This part finishes the top of a robot's welded steel hull, so that an 8 mm deck can be bolted down on a foam gasket and lifted off for service. Measure x forward from the drive axle and y from the middle. The hull's side plates have outer faces at y ±185 and are 8 mm thick; the rear wall's outer face is at x -90, and the sides end at x 866. The deck's M8 bolts are at y ±176 every 130 mm from x -60 to 720, at x -78, y ±90, and at x 845, y ±60 and ±160, each with a 14 mm spacer. A battery 320 mm wide and a plate 322 mm wide must pass down through it. The deck passes on a 2 kN push acting 350 mm above it. 100 a year.

The gasket needs one flat, unbroken face, so the frame is cut from a single plate and has no joints at its corners. It is 966 × 380 mm outside, and overhangs the side plates by 5 mm to give room for a weld.

The opening is 877 × 326 mm. That leaves 2 mm each side of the widest thing that goes in. The side strips are 27 mm wide, so the foam has about 6 mm on each side of a spacer.

At 12 mm thick, the plate gives an M8 thread 1.5 diameters of depth without nuts. The push makes 2,000 × 0.35 = 700 N m. Even if only two pairs of bolts 260 mm apart held it, each bolt would see 1.35 kN.

S355 matches the hull for welding. The laser cuts the outline, the opening and 20 pilot holes, which are then tapped M8; the 8 mm drawn is the thread's size.

CAD program (OpenSCAD, mm):

```openscad
// Hull rim.

$fn = 96;

HULL_REAR = -90;
NOSE_X = 872;
RIM_T = 12;
RIM_HALF = 190;
HATCH = [-52, 825, 163];  // rear, front, half width of the opening under the deck
DECK_BOLTS = concat(
    [for (x = [-60:130:720], s = [-1, 1]) [x, s * 176]],
    [for (p = [[-78, 90], [845, 60], [845, 160]], s = [-1, 1]) [p[0], s * p[1]]]
);

module rounded_rectangle(length, width, r) {
    offset(r = r)
        square([length - 2 * r, width - 2 * r], center = true);
}

module deck_sketch(hole_d) {
    difference() {
        translate([(HULL_REAR + NOSE_X) / 2 - 2, 0])
            rounded_rectangle(NOSE_X - HULL_REAR + 4, 2 * RIM_HALF, 6);
        translate([(HATCH[0] + HATCH[1]) / 2, 0])
            rounded_rectangle(HATCH[1] - HATCH[0], 2 * HATCH[2], 10);
        for (p = DECK_BOLTS)
            translate(p)
                circle(d = hole_d);
    }
}

linear_extrude(height = RIM_T)
    deck_sketch(8);
```
